- Three of these hold two steel plates of a gear apart while an M1.6 screw through each pulls the plates together.
- Between the plates run two discs of 3 mm and a 0.5 mm spacer. They need 0.2 mm of end play in total, and the posts alone set it.
- Each post stands in a 4.3 mm hole in both discs. The holes circle round the post's axis at a radius of 0.45 mm, and must never touch it.
- Six separate pins carry the gear's torque; a post sees only its screw's pull.
- Surroundings: warm grease.
- Quantity: 3,000 a year.

Length is the one dimension that counts: 3 + 3 + 0.5 + 0.2 = 6.7 mm, held to 0.02, since three unequal posts would tilt one plate against the other. Each is faced against a stop in the collet to get that.

The circling hole leaves a free radius of 4.3 / 2 - 0.45 = 1.7 mm. A 3 mm post keeps 0.2 clear of it all round when it is centred. Only the screw locates it, with 0.1 of play a side in the bore, so the post can sit that much off centre; 0.1 is then left. The 1.8 bore passes the M1.6 screw and leaves a wall of 0.6.

That is enough in plain free-cutting steel. The post has 4.5 mm² of section against about 1.3 mm² in the screw's thread, so it is stressed to under a third of the screw. It carries no torque and nothing rubs on it, so it needs no hardening. Small 0.1 chamfers outside keep burrs off the rims of the two end faces. The bore's edges are drawn sharp, so they are lightly deburred after facing; a burr there would add to the length.

The part in CadQuery (millimetres):

```python
"""Tie post. Its length sets the end play of the discs between the two plates"""

import cadquery as cq

EDGE = 0.2                                   # the post's chamfers are half of this
M1_6_CLEAR = 1.8
GEARS_AT = 47.8                              # one plate's face, measured along the whole product; the post itself starts at z = 0
DISC_T, SPACER_T, END_PLAY = 3, 0.5, 0.1
TIE_POST_D = 3
DISC_PACK = 2 * DISC_T + SPACER_T
REAR_DISC_AT = GEARS_AT + END_PLAY
FLANGE_AT = REAR_DISC_AT + DISC_PACK + END_PLAY

TIE_POST_L = FLANGE_AT - GEARS_AT

result = (
    cq.Workplane("XY")
    .circle(TIE_POST_D / 2)
    .extrude(TIE_POST_L)
    .faces("<Z or >Z")
    .edges()
    .chamfer(EDGE / 2)
    .faces(">Z")
    .workplane(origin=(0, 0, TIE_POST_L))
    .hole(M1_6_CLEAR)
)
```
